An electrode at the top of a small gas sensor must stay wet with 4 M sulfuric acid from a reservoir below it, in whatever position the sensor is mounted.

Measured from the sensor's axis, and down from the electrode's wet face:
- The electrode's active area is 12 mm across. A second electrode lies 0.5 mm below it and must not touch it.
- Both lie over a tray 12.2 mm across. Four notches in the tray's edge, each 4 mm wide and 90° apart, start 5.75 mm from the axis and open downwards.
- The reservoir's wall is 7.6 mm from the axis at the floor, which lies 11.4 mm down.
- About 0.4 ml of acid is free to move.

The part is laid in by hand and then clamped.

One piece does both jobs here: it separates the electrodes and lifts the acid. It is glass-fibre mat, 0.5 mm thick, which sulfuric acid does not attack and which draws liquid along its fibres.

The disc is 12 mm across, to cover the active area and drop into the tray. Four tabs leave its edge and turn down through the notches. They are 3 mm wide in notches of 4 mm, so they go in by hand without tearing. The bend has an inner radius of 0.5 mm, equal to the thickness, to spare the fibres.

The tabs hang 11 mm below the top face and stop 0.4 mm above the floor, so even a shallow pool wets them. With four of them 90° apart, one is always within 45° of the lowest side when the sensor lies down.

Disc and tabs are cut flat in one stroke and folded over a form, with no joint for the acid to cross.

CAD program (OpenSCAD, mm):

```openscad
// Wick. Separator between the electrodes, with four tabs that hang into the acid.
// z = 0 is the disc's underside, 0.5 below the electrode's wet face

$fn = 96;

MAT_D = 12;
WICK_T = 0.5;
TAB_W = 3;
TAB_DROP = 11;

bend_r = WICK_T;  // inside of the bend
eps = 0.01;

// Filled outline with rounded shoulders, straight down to the given bottom
module arch(r, bottom) {
    shoulder = -bend_r;
    hull() {
        for (x = [-MAT_D / 2, MAT_D / 2])
            translate([x, shoulder]) circle(r);
        translate([-MAT_D / 2 - r, bottom])
            square([MAT_D + 2 * r, shoulder - bottom]);
    }
}

// Strip across the mat, with a tab down at each end
module strip() {
    bottom = WICK_T - TAB_DROP;
    rotate([90, 0, 0])
        linear_extrude(TAB_W, center = true)
            difference() {
                arch(bend_r + WICK_T, bottom);
                arch(bend_r, bottom - eps);
            }
}

union() {
    cylinder(d = MAT_D, h = WICK_T);
    for (angle = [0, 90])
        rotate([0, 0, angle]) strip();
}
```
